A level arm swings about a vertical axis and carries a gripper at its end. It is welded onto a hub plate on the axis, with stiffening plates 60 mm high on both sides, from 90 mm behind the axis to 82 mm ahead of it. A 50 mm square tube hangs down at 675 mm and holds the gripper, about 47 kg with its centre 50 mm further out. A load of 100 kg sits 305 mm beyond that tube's axis, and may also be turned sideways. A 22 mm cable conduit has to pass along the arm without snagging on people or door frames. We build 20 machines a year.

The conduit settles the type of section: inside a tube it can't snag. I use a square tube in S355, 60 x 60 x 5, whose 50 mm bore passes the 22 mm conduit easily, and whose sides match the 60 mm stiffening plates.

The worst section is where those plates end, 82 mm ahead of the axis. There the load gives 881 N m and the gripper about 300, together with the arm's own weight some 1.2 kN m. Over 17,400 mm3 that is 70 MPa, a fifth of yield. A load turned sideways twists the arm, and the closed section takes that too.

It is sawn to 790 mm. That runs from the stiffeners' rear ends, 90 mm behind the axis, to the front face of the hanging tube at 700 mm. Both ends stay open for the conduit, and nothing is drilled, so the only notches along its length are at the welds. The worst are where the stiffening plates end: there each load adds 881 N m over 17,400 mm3, or 51 MPa. A weld's end of fatigue class 50 bears 50 MPa two million times; with a factor of 1.35 on the stress, that leaves over 700,000 loads.

The part in CadQuery (millimetres):

```python
"""Swing beam."""

import cadquery as cq

SWING_LENGTH = 675
ARM_W = 60
ARM_WALL = 5
ARM_TAIL = 90
DROP_W = 50


def box_section(w, h, wall):
    """Hollow section with corners of 1.5 walls."""
    return (
        cq.Sketch()
        .rect(w, h)
        .vertices()
        .fillet(1.5 * wall)
        .reset()
        .face(
            cq.Sketch().rect(w - 2 * wall, h - 2 * wall).vertices().fillet(0.5 * wall).reset(),
            mode="s",
        )
    )


def make_swing_beam():
    """The conduit runs inside it. z runs forward from the rear end, 90 mm behind the swing axis."""
    return (
        cq.Workplane("XY")
        .placeSketch(box_section(ARM_W, ARM_W, ARM_WALL))
        .extrude(ARM_TAIL + SWING_LENGTH + DROP_W / 2)
    )


result = make_swing_beam()
```
